Inside an oil-filled transformer, one phase's 400 V winding ends in a copper bar that stands to the left of its bushing. A conductor must carry the current across.

Datum in mm: the centre of the winding bar's lap, on that bar's front face.

- Winding bar: 63.5 wide, with two M12 bolts at x = ±16.
- The bushing's flexible connector laps on the conductor's front at x = 195.5, same height. It is 63.5 wide, with two M12 bolts at x = 179.5 and 211.5.
- An insulating cleat grips the conductor from x = 95 to 145, in a groove 64 high.
- Current: 1,443 A continuous, at no more than 2.5 A/mm² in the full section.
- Short circuit: a parallel bar 95 lower and 29 further forward, so 99 away, pushes it off with 2 × 10⁻⁷ × 66,000² / 0.099 × 0.196 = 1.7 kN. That is 1.65 kN upward and 0.5 kN backward.
- Oil: up to 100 °C.
- Quantity: 300 a year.

Both laps are at one height and face flat surfaces, so a straight piece of busbar does the job. It is sawn from copper stock and drilled, with no bends.

The section is 63.5 × 9.525 mm, an inch size as wide as the laps and a sliding fit in the cleat's groove. It carries 1,443 / 605 = 2.4 A/mm². The length is 195.5 mm between lap centres plus half a bar's width beyond each, 259 mm in all, so each lap is a full square.

Each lap has two 13.5 mm holes, 32 mm apart along the bar. In that direction only one hole at a time interrupts the current, and 50 mm of the width remains beside it.

The bar stands on edge, which is its stiff way against the short circuit's upward push. The bushing's connector is flexible and holds nothing, so the bar relies on the winding bar and the cleat. It bends most at the cleat's right edge, where 50.5 mm stand out to the connector's lap. There 1.65 kN spread over 195.5 mm bends it with 11 N·m, or 1.7 MPa. The 0.5 kN backward bends it the flat way with 3.3 N·m, or 3.4 MPa. Together that is 5 MPa, which even soft copper bears. Without the cleat the whole 195.5 mm would stand out from the winding bar, with 161 and 49 N·m, and at 76 MPa soft copper would yield.

Tin keeps the lap faces from tarnishing.

The part in CadQuery (millimetres):

```python
"""Left link. The origin is 440 to the right of the brief's datum; y runs backward and z upward."""

import cadquery as cq

CLEARANCE = {4: 4.5, 5: 5.5, 6: 6.6, 8: 9, 10: 11, 12: 13.5, 16: 18, 20: 22}  # ISO 273, medium, except M16, which has 17.5 there
LV_PITCH = 163
LIMB_PITCH = 440
BAR_W = 63.5
BAR_T = 9.525
BAR_HOLE, BAR_HOLE_PITCH = CLEARANCE[12], 32


def row(count, pitch):
    """Evenly spaced places about 0."""
    return [(k - (count - 1) / 2) * pitch for k in range(count)]


LIMB_XS = row(3, LIMB_PITCH)
LV_XS = row(4, LV_PITCH)
LINK_LAPS = list(zip(LIMB_XS, LV_XS))


def lap_holes(laps):
    """Two M12 clearance holes at each lap (x, z)."""
    return [(x + dx, z) for x, z in laps for dx in row(2, BAR_HOLE_PITCH)]


laps = [(x, 0) for x in LINK_LAPS[0]]

xs, zs = zip(*laps)
result = (
    cq.Workplane("XZ")
    .moveTo((min(xs) + max(xs)) / 2, (min(zs) + max(zs)) / 2)
    .rect(max(xs) - min(xs) + BAR_W, max(zs) - min(zs) + BAR_W)
    .pushPoints(lap_holes(laps))
    .circle(BAR_HOLE / 2)
    .extrude(BAR_T)
)
```
